- Left half of a hip exoskeleton's belt. It wraps the trunk from spine to belly and opens in front to let the wearer in.
- Datum: on the hip axis, midway between left and right; x left, y back, z up.
- Trunk with 6 mm lining: half width and half depth 170 and 110 at z = 25, 161.5 and 105 at z = 150, 184 and 112.5 at z = 225.
- Metal side arm outside the shell: its inner face lies at y = 113 behind, with M4 threads at x = 48 and 64, z = 73, and at x = 173 at the side.
- Drive: four 6 mm sleeves through the side at y = ±26, z = 61 and 85. A 40 x 22 mm tub, corners 5, enters at y = 0, z = 73.
- Two strap buckles, 44 x 31 mm, base at y = -111, M4 at x = 57 and 77, z = 133 and 184.
- A raised thigh needs the front free below z = 90, inboard of x = 110.
- Load: 116 N from the hip. Sweat.
- 500 a year.

The wing must be stiff where metal bolts on and springy in front. PA6 suits both: it bends wide without cracking and stands sweat. It is injection moulded with a 2 mm wall that follows the lined trunk.

Arm and buckles need flat seats on a curved shell. A boss brings the side out to x = 173, and pads bring the rear to y = 113 and the front to y = -111. Pads facing front and back don't draw with the side, so the mould has slides for them. The tub's window has 0.2 mm of play all round, and the sleeve holes are 0.08 mm tight.

The front's lower edge runs near z = 104 and curves down only beyond x = 100. At x = 110 it is still above z = 90, which frees the raised thigh. A bead 1 mm high stiffens the free edges.

Nine slots of 6 x 25 mm let heat out. They and a small window look 35° from straight ahead, across the mould's pull, so they are routed afterwards.

CAD program (CadQuery, mm):

```python
"""Left wing."""

import math
import cadquery as cq

CLEAR = {2: 2.4, 2.5: 2.9, 3: 3.4, 4: 4.5, 5: 5.5, 6: 6.6}

WAIST = [(25, 172, 112), (50, 170.5, 111.5), (75, 168.5, 110.5), (100, 166, 109), (125, 164, 107.5), (150, 163.5, 107), (175, 166.5, 108), (200, 174, 110.5), (225, 186, 114.5)]
FULLNESS = 2.8
WING_WALL = 2
PAD_WALL = 2.6
HEM = [(200, 39, 0)]
WING_FRONT = [(32, 104.5, 20), (113, 102.5, 18), (140, 41, 16), *HEM, (200, 215, 0), (32, 212, 20)]
WING_REAR = [(32, 44.6, 20), *HEM, *WING_FRONT[-2:]]
BEAD_H, FIELD_FRONT = 1, [(36, 108.5, 16), (115.6, 106.4, 22), (162, 0, 0), (200, 0, 0), (200, 211, 0), (36, 208, 16)]  # a bead stands round this field, along the free edges
FIELD_REAR = [(36, 0, 0), *FIELD_FRONT[-3:]]
VENT_ANGLE = 35  # the vents look this far from straight ahead
VENT, VENT_COLUMNS, VENT_ROWS = (6, 25), (35, 57, 79), (130, 160, 190)
WINDOW = [(73, 62, 3), (85, 62, 3), (88, 93, 3), (66, 93, 3)]
CREASE, CREASE_W, CREASE_DEPTH = [(-41, 101), (-63, 92)], 1.2, 0.8
SEAT_X, SEAT_FLANK = 173, 36
SEATS = [(SEAT_X, 83, (84, 74), 16, 8), (178, 122, (70, 20), 9, 7)]  # the boss that carries the drive, and its brow: face, height, size, corner, edge
STRAP_Z = (133, 184)
STRAP_W = 16
STRAP_Y = 111  # face of the pads under anchors and buckles
BUCKLE_X = 67
FRONT_SCREWS = (BUCKLE_X - 10, BUCKLE_X + 10)
PAD_BEYOND = 9  # a pad runs on past its last screw
FRAME_Y, FRAME_Z = 113, 73
REAR_SCREWS = (48, 64)
MOUNT_X, MOUNT_ROWS = 26, (FRAME_Z - 12, FRAME_Z + 12)
MOUNTS = [(s * MOUNT_X, z) for z in MOUNT_ROWS for s in (1, -1)]
MOUNT_SLEEVE = (4.2, 6, WING_WALL - 0.1)
TUB = (40, 22)
TUB_R = 5


def outline(corners):
    """A polygon whose corners (x, y, radius) are rounded."""
    points = [(x, y) for x, y, _ in corners]
    sketch = cq.Sketch().polygon([*points, points[0]])
    for x, y, radius in corners:
        if radius:
            sketch = sketch.reset().vertices(cq.NearestToPointSelector((x, y, 0))).fillet(radius)
    return sketch.reset()


def rounded_rect(width, height, corner):
    return cq.Sketch().rect(width, height).vertices().fillet(corner).reset()


def waist(inset):
    """The left half of the room that lies inset inside the shell's outer face."""
    sections = []
    for z, a, b in WAIST:
        points = []
        for degrees in range(-90, 91, 10):
            cos, sin = abs(math.cos(math.radians(degrees))), math.sin(math.radians(degrees))
            reach = (cos ** FULLNESS + abs(sin) ** FULLNESS) ** (-1 / FULLNESS)
            normal = cq.Vector(cos ** (FULLNESS - 1) / a, math.copysign(abs(sin) ** (FULLNESS - 1), sin) / b, 0).normalized()
            points.append(cq.Vector(a * reach * cos, b * reach * sin, z) - normal * inset)
        step = (points[1] - points[0]).Length
        curve = cq.Edge.makeSpline(points, tangents=[cq.Vector(step, 0, 0), cq.Vector(-step, 0, 0)], parameters=list(range(len(points))), scale=False)
        sections.append(cq.Wire.assembleEdges([curve, cq.Edge.makeLine(points[-1], points[0])]))
    return cq.Workplane(obj=cq.Solid.makeLoft(sections))


def trim(front, rear):
    behind = cq.Workplane("XZ").placeSketch(outline(rear)).extrude(-130)
    return cq.Workplane("XZ").placeSketch(outline(front)).extrude(130).union(behind)


def seat_boss(inset, face, z, size, corner, edge):
    smaller = 2 * inset * math.tan(math.radians(45 - SEAT_FLANK / 2))
    sections = []
    for depth in (0, 26):
        grown = 2 * depth * math.tan(math.radians(SEAT_FLANK)) - smaller
        section = rounded_rect(size[0] + grown, size[1] + grown, corner + grown / 2)
        sections.append(section.moved(cq.Location(cq.Vector(0, 0, -depth))))
    return (
        cq.Workplane("YZ", origin=(face - inset, 0, z))
        .placeSketch(*sections)
        .loft()
        .faces(">X")
        .edges()
        .fillet(edge - inset)
    )


def pad(way, face, z, width, end, inset):
    """A flat seat pressed out of the wing's front (way -1) or rear (1); its sides and its hollow have draft."""
    sections = []
    for x in (20, end - inset):
        half = width / 2 - 0.7 * inset + (end - x) / 60
        top = pad_floor(face, x) if inset else face
        corners = [(way * top, z - half), (way * top, z + half), (way * (top - 16), z + half + 6), (way * (top - 16), z - half - 6)]
        sections.append(cq.Wire.makePolygon([cq.Vector(x, *corner) for corner in corners], close=True))
    return cq.Workplane(obj=cq.Solid.makeLoft(sections, True))


def pad_floor(face, x):
    return face - PAD_WALL - (x - 20) / 100


def wing_body(inset):
    """The wing's outside (inset 0) or the room within it."""
    parts = [seat_boss(inset, *seat) for seat in SEATS]
    parts.append(pad(1, FRAME_Y, FRAME_Z, 26, REAR_SCREWS[-1] + PAD_BEYOND + 1, inset))
    parts += [pad(-1, STRAP_Y, z, STRAP_W - 1, FRONT_SCREWS[-1] + PAD_BEYOND, inset) for z in STRAP_Z]
    if not inset:
        parts.append(waist(-BEAD_H).cut(trim(FIELD_FRONT, FIELD_REAR)))  # beads
    solids = [solid for part in parts for solid in part.solids().vals()]
    return cq.Workplane(obj=waist(inset).val().fuse(*solids).clean())


VENT_COS, VENT_SIN = math.cos(math.radians(VENT_ANGLE)), math.sin(math.radians(VENT_ANGLE))
VENT_PLANE = cq.Plane(origin=(0, 0, 0), xDir=(VENT_COS, VENT_SIN, 0), normal=(VENT_SIN, -VENT_COS, 0))


def vents():
    """The slots and the window, seen along the vents."""
    slots = (
        cq.Workplane(VENT_PLANE)
        .workplane(offset=110)
        .pushPoints([(across, z) for across in VENT_COLUMNS for z in VENT_ROWS])
        .placeSketch(rounded_rect(*VENT, 2))
        .extrude(60)
    )
    window = cq.Workplane(VENT_PLANE).workplane(offset=110).placeSketch(outline(WINDOW)).extrude(60)
    return slots.union(window)


def crease():
    (y0, z0), (y1, z1) = CREASE
    length = math.hypot(y1 - y0, z1 - z0) + CREASE_W
    angle = math.degrees(math.atan2(z1 - z0, y1 - y0))
    skin = waist(0).union(seat_boss(0, *SEATS[0])).translate((-CREASE_DEPTH, 0, 0))
    return (
        cq.Workplane("YZ", origin=(140, (y0 + y1) / 2, (z0 + z1) / 2))
        .slot2D(length, CREASE_W, angle)
        .extrude(40)
        .cut(skin)
    )


def wing_holes():
    """Screw holes in the front, the rear and the side, each drawn from outside, and the window for the bracket's tub."""
    front = (
        cq.Workplane("XZ", origin=(0, -STRAP_Y - 1, 0))
        .pushPoints([(x, z) for x in FRONT_SCREWS for z in STRAP_Z])
        .circle(CLEAR[4] / 2)
        .extrude(-6)
    )
    rear = (
        cq.Workplane("XZ", origin=(0, FRAME_Y + 1, 0))
        .pushPoints([(x, FRAME_Z) for x in REAR_SCREWS])
        .circle(CLEAR[4] / 2)
        .extrude(6)
    )
    seat = (
        cq.Workplane("YZ", origin=(SEAT_X + 1, 0, 0))
        .pushPoints(MOUNTS)
        .circle((MOUNT_SLEEVE[1] - 0.08) / 2)
        .extrude(-6)
    )
    tub = (
        cq.Workplane("YZ", origin=(SEAT_X - 5, 0, FRAME_Z))
        .placeSketch(rounded_rect(TUB[0] + 2 * 0.2, TUB[1] + 2 * 0.2, TUB_R + 0.2))
        .extrude(6)
    )
    return front, rear, seat, tub


result = wing_body(0).intersect(trim(WING_FRONT, WING_REAR)).cut(wing_body(WING_WALL)).cut(crease())
for cutter in wing_holes():
    result = result.cut(cutter)
result = result.cut(vents())
```
